This is the measuring body of a hand-held microlitre syringe: 25 µL over a 60 mm plunger stroke, read by eye in 100 steps. Distances run rearwards from the scale's zero, where the needle's tail ends. A steel fitting with a 7.9 mm bore is bonded over the front, from -0.35 to 4.2 mm; it shows the first marks through a window 5 mm wide, centred on the reading side (+x) and open to the rear from -0.1 mm. In its 2.5 mm socket a soft ferrule with a 118° cone, 1.36 mm across at zero, is pressed 0.04 mm into the barrel with up to 230 N. The plunger has a 0.69 mm rod and a soft seal, and enters from the rear. At full draw the rod needs at least 15 mm of straight guidance behind its tip, which ends at 63 mm. The thumb button's underside rests at 97 mm, and two fingers need 10 mm in front of it. The barrel sees 69 bar, acetone, hexane and 115 °C, and must not roll on a bench. We need 10,000 a year.

The contents must be visible and the solvents rule out most clear plastics, so I use borosilicate precision-bore tube. The bore follows from the dose: √(4 × 25 / 60π) = 0.728 mm. The outside is 7.7 mm, which leaves 0.1 mm for the bond.

Only the rear goes into the flame, to gather a flange 13.4 mm across and 2.8 mm thick. Its edges and root are rounded, and two flats 10 mm apart stop rolling. A 6 mm funnel, opening to 1.6 mm, guides the seal in and covers the softened glass. The straight bore ends at 79.5 mm, 16.5 mm behind the tip at full draw. The barrel ends at 85.5 mm, leaving 11.5 mm for the fingers.

The front is ground cold: a 118° seat meets the bore at 0.15 mm, and a bevel round the nose takes spare adhesive. Marks stand 0.6 mm apart in four lengths. Their beds for fired enamel are only 0.04 mm deep, to spare the glass.

The part in FreeCAD (millimetres):

```python
"""Barrel."""

from math import pi, radians, sqrt, tan

import FreeCAD as App
import Part
from FreeCAD import Vector

CAPACITY, STROKE, DIVISIONS = 25, 60, 100  # µL, mm, of 0.25 µL each
BORE = round(2 * sqrt(CAPACITY / STROKE / pi), 3)  # 1% of the volume is 0.004 here: it needs precision-bore tube
BARREL_D, BARREL_END = 7.7, 85.5
NOSE = -0.35  # ground front face
TRAP_W, TRAP_DEPTH = 1.5, 0.25  # a bevel round the nose takes up spare epoxy
SEAT_END, SEAT_ANGLE = 0.15, 118  # the ferrule's coned seat meets the bore behind the needle's tail
SEAT_SLOPE = tan(radians(SEAT_ANGLE / 2))
FLANGE_D, FLANGE_T, FLANGE_FLATS = 13.4, 2.8, 10
FLANGE_ROUND, FLANGE_ROOT, FLAT_ROUND = 1.2, 0.6, 0.5
FLANGE_FRONT = BARREL_END - FLANGE_T
FUNNEL_D, FUNNEL_L = 1.6, 6  # leads the plunger tip in, through all the glass that the flame softens
IN_BORE = BARREL_END - FUNNEL_L
TICK_R, TICK_DEPTH = 0.08, 0.04  # a round bed for the fired enamel, no deeper than the flaws of plain tube
TICK_ARCS = {10: (-56, 42), 5: (-8, 42), 2: (-40, 28), 1: (-8, 28)}  # every nth tick: degrees about the axis
BACK_ARC = (172, 208)  # every tenth tick is repeated behind the bore

AXIS = Vector(0, 0, 1)


def turned(*outline):
    """Revolves an outline of (radius, z) about the axis."""
    points = [Vector(r, 0, z) for r, z in outline]
    return Part.Face(Part.makePolygon(points + points[:1])).revolve(Vector(), AXIS, 360)


def rims(body, d):
    """The round edges of diameter d, from front to rear."""
    edges = [e for e in body.Edges if isinstance(e.Curve, Part.Circle) and abs(2 * e.Curve.Radius - d) < 1e-4]
    return sorted(edges, key=lambda e: e.CenterOfMass.z)


def graduation():
    """The places in z of the ticks of each length, by their first and last angle."""
    places = {}
    for n in range(DIVISIONS + 1):
        arc = next(arc for every, arc in TICK_ARCS.items() if n % every == 0)
        places.setdefault(arc, []).append(n * STROKE / DIVISIONS)
    return {**places, BACK_ARC: places[TICK_ARCS[10]]}


barrel = turned((BORE / 2 + (SEAT_END - NOSE) * SEAT_SLOPE, NOSE), (BARREL_D / 2 - TRAP_W, NOSE),
                (BARREL_D / 2, NOSE + TRAP_DEPTH), (BARREL_D / 2, FLANGE_FRONT),
                (FLANGE_D / 2, FLANGE_FRONT), (FLANGE_D / 2, BARREL_END),
                (FUNNEL_D / 2, BARREL_END), (BORE / 2, IN_BORE), (BORE / 2, SEAT_END))
barrel = barrel.makeFillet(FLANGE_ROUND, rims(barrel, FLANGE_D))
barrel = barrel.makeFillet(FLANGE_ROOT, rims(barrel, BARREL_D)[-1:])

flats = Part.makeBox(FLANGE_FLATS, 2 * FLANGE_D, 3 * BARREL_END,
                     Vector(-FLANGE_FLATS / 2, -FLANGE_D, -1.5 * BARREL_END))
barrel = barrel.common(flats)  # the flats keep it from rolling
barrel = barrel.makeFillet(FLAT_ROUND, [e for e in barrel.Edges
                                        if abs(abs(e.CenterOfMass.x) - FLANGE_FLATS / 2) < 1e-4])

ticks = []
for (first, last), places in graduation().items():
    for z in places:
        circle = Part.makeCircle(TICK_R, Vector(BARREL_D / 2 - TICK_DEPTH + TICK_R, 0, z), Vector(0, 1, 0))
        tick = Part.Face(Part.Wire(circle)).revolve(Vector(), AXIS, last - first)
        ticks.append(tick.rotated(Vector(), AXIS, first))

result = barrel.cut(ticks)
Part.show(result)
```
